- A small servo motor in a robot's wrist needs protection from spatter and from the torch cable that brushes past.
- Datum: the tool flange's axis and the steel plate that the motor is screwed to; v points toward the forearm.
- Motor: 40 mm square, centred at v = 38.7, 102 mm long behind the plate. From 84 mm on it is round, 32 mm in diameter. Two lead caps stand 6 mm proud of its forearm side, up to v = 64.7, from 67 to 87 mm behind the plate.
- An aluminium neck covers the forearm side for 87 mm behind the plate: a pocket 48 mm wide, its roof at v = 62, with a groove for the leads.
- Behind it the forearm passes at v = 68 as the wrist swings ±120°.
- M4 threads in the plate, 4 mm deep, at v = −14, 12 mm each side of the axis.
- Keep it light; it rides at the arm's end. It must not keep burning.
- 1,500 a year.

The neck leaves only 3 mm above the motor, so no wall fits there. The cover is therefore a box open toward the neck: it shields the motor's two flanks, its underside and its rear end. The open side runs 88 mm back from the plate, just past the neck and the lead caps. Beyond that the motor is round and smaller, and the box closes round it.

PC-ABS V0 with 2 mm walls is light and self-extinguishing. The outside is 47 mm wide at the plate, reaches v = 59.6 where the box closes and is 106 mm long. Inside, about 1.5 mm is left beside the motor at the plate and 2 mm at its end. The walls have 0.6° of draft, since more would use up the side clearance over this length.

A 2 mm tongue extends from the open end down to v = −27, with two 4.5 mm holes for the plate's screws. Both lie on the side away from the forearm, within a screwdriver's reach.

CAD program (CadQuery, mm):

```python
"""Wrist cover."""

import math
import cadquery as cq

SERVO_LENGTH = 102
WRIST_COVER, WRIST_COVER_WALL, WRIST_COVER_SCREWS = (-23.5, 23.5, 15.2, 60.5, 6), 2, [(-12, -14), (12, -14)]
WRIST_COVER_LENGTH = SERVO_LENGTH + 4


def inset(outline, by):
    u0, u1, v0, v1, r = outline
    return u0 + by, u1 - by, v0 + by, v1 - by, r - by


def oblong(u0, u1, v0, v1, r):
    return (
        cq.Sketch()
        .push([((u0 + u1) / 2, (v0 + v1) / 2)])
        .rect(u1 - u0, v1 - v0)
        .reset()
        .vertices()
        .fillet(r)
    )


def pad(outline, height, draft):
    """An outline extruded up from the XY plane, with draft."""
    near = oblong(*outline)
    far = oblong(*inset(outline, height * math.tan(math.radians(draft))))
    return (
        cq.Workplane("XY")
        .placeSketch(near, far.moved(cq.Location(cq.Vector(0, 0, height))))
        .loft(ruled=True)
    )


def wrist_cover_outer():
    shell = pad(WRIST_COVER, WRIST_COVER_LENGTH, 0.6).faces(">Z").edges().fillet(4.5)
    return shell.union(pad((-22, 22, -27, 26, 6), WRIST_COVER_WALL, 2))


def wrist_cover_room():
    motor = (
        pad(inset(WRIST_COVER, WRIST_COVER_WALL), WRIST_COVER_LENGTH - WRIST_COVER_WALL, 0.6)
        .faces(">Z")
        .edges()
        .fillet(2.5)
    )
    screws = cq.Workplane("XY").pushPoints(WRIST_COVER_SCREWS).circle(4.5 / 2).extrude(WRIST_COVER_WALL + 1)
    return [motor, pad((-34, 34, 49.7, 75, 6), 88, 3), screws]


cover = wrist_cover_outer()
for room in wrist_cover_room():
    cover = cover.cut(room)

result = cover
```
